A gloved thumb turns this handle to set a hand hoist to up, neutral or down. It sits on a 7.9 mm round shaft that comes out of the lever's face; heights count from that face. The shaft ends at 11.2 mm and has a 2.5 mm cross hole at 8.5 mm, square to the lever when in neutral. Rivet heads on the face rise to 2.0 mm within the handle's sweep. The handle turns 40 degrees each way from neutral, where it should point along the lever toward the grip. On the other side a round knob, 59 mm across, has its axis 42 mm from the shaft and stands higher than the handle. The detent resists with about 0.1 N m. The setting must be visible from a distance, outdoors; 20,000 are needed a year.

The thumb needs something to push from either side, so two wings spread to about 34 mm and a tapered handle reaches 27 mm toward the grip. At 17 mm from the shaft the detent takes only about 6 N. A rib 10 mm high along the handle shows the setting and can be pinched. The wings are kept short toward the knob and pass it by more than 1 mm at full throw.

The underside stands 2.5 mm above the lever's face, 0.5 mm over the rivets. A 12.5 mm high hub takes the shaft in a blind 8 mm bore, 9 mm deep, which keeps rain out from above. A spring pin through the 2.5 mm cross hole fixes it and can be driven out again.

Wings, rib and hub in one piece suit zinc die casting at this volume. All walls have draft and the top edges are rounded for the hand. Bore and pin hole are drilled, and the casting is coated orange.

The part in FreeCAD (millimetres):

```python
"""Selector. Its underside is z = 0, 2.5 mm above the lever's face; SELECTOR_Z and SELECTOR_PIN_Z count from a plane 65 mm below that face."""

import math

import FreeCAD as App
import Part
from FreeCAD import Vector

PIVOT_D = 8
SELECTOR_Z, SELECTOR_PIN_Z, SELECTOR_BORE = 67.5, 73.5, 9
UP = Vector(0, 0, 1)


def mirrored(half):
    """An outline that is symmetric about x, from its upper half."""
    return [(x, -y) for x, y in half] + half[::-1]


def rounded(outline, radius):
    """The corner arcs of a counterclockwise outline, each as centre, start and turn in degrees."""
    points = [Vector(x, y, 0) for x, y in outline]
    corners = []
    for i, point in enumerate(points):
        along = (point - points[i - 1]).normalize()
        onward = (points[(i + 1) % len(points)] - point).normalize()
        turn = math.atan2(along.cross(onward).z, along.dot(onward))
        start = point - along * (radius * math.tan(abs(turn) / 2))
        centre = start + UP.cross(along) * math.copysign(radius, turn)
        corners.append((centre, start, math.degrees(turn)))
    return corners


def tapered(corners, height, taper):
    """A solid on z = 0 whose walls lean inward, from corner arcs joined by straight lines."""
    inset = height * math.tan(math.radians(taper))
    low, high, faces = [], [], []
    for centre, start, turn in corners:
        arm = start - centre
        top_arm = arm * (1 - math.copysign(inset, turn) / arm.Length)
        turns = [App.Rotation(UP, angle) for angle in (0, turn / 2, turn)]
        low.append([centre + r.multVec(arm) for r in turns])
        high.append([centre + UP * height + r.multVec(top_arm) for r in turns])
        faces.append(Part.makeLine(low[-1][0], high[-1][0]).revolve(centre, UP, turn))

    for i in range(len(corners)):
        wall = [low[i - 1][2], low[i][0], high[i][0], high[i - 1][2]]
        faces.append(Part.Face(Part.makePolygon(wall + wall[:1])))

    for rim in (low, high):
        edges = []
        for i, arc in enumerate(rim):
            edges.append(Part.makeLine(rim[i - 1][2], arc[0]))
            edges.append(Part.Arc(*arc).toShape())
        faces.append(Part.Face(Part.Wire(edges)))

    return Part.makeSolid(Part.makeShell(faces))


def fillet_top(solid, radius):
    """Round the edges of the top face."""
    top = max(v.Z for v in solid.Vertexes)
    edges = [e for e in solid.Edges if all(v.Z > top - 0.01 for v in e.Vertexes)]
    return solid.makeFillet(radius, edges)


SELECTOR_PIN_D = 2.5


def selector_casting():
    """A handle toward the grip and two thumb wings, standing on z = 0."""
    outline = mirrored([(-7.5, 4), (-2.8, 17.3), (4, 17), (7, 7), (27, 4)])
    wings = fillet_top(tapered(rounded(outline, 2.5), 4, 3), 1)
    rib_ends = [
        (Vector(12 + 21 / 2, 0, 0), Vector(12 + 21 / 2, -5.5 / 2, 0), 180),
        (Vector(12 - 21 / 2, 0, 0), Vector(12 - 21 / 2, 5.5 / 2, 0), 180),
    ]
    rib = fillet_top(tapered(rib_ends, 10, 3), 1.5)
    hub = fillet_top(Part.makeCone(6.8, 6.3, 12.5), 2)
    return wings.fuse(rib).fuse(hub).removeSplitter()


bore = Part.makeCylinder(PIVOT_D / 2, SELECTOR_BORE)
pin = Part.makeCylinder(
    SELECTOR_PIN_D / 2, 20, Vector(0, -10, SELECTOR_PIN_Z - SELECTOR_Z), Vector(0, 1, 0)
)

result = selector_casting().cut(bore).cut(pin).removeSplitter()
Part.show(result)
```
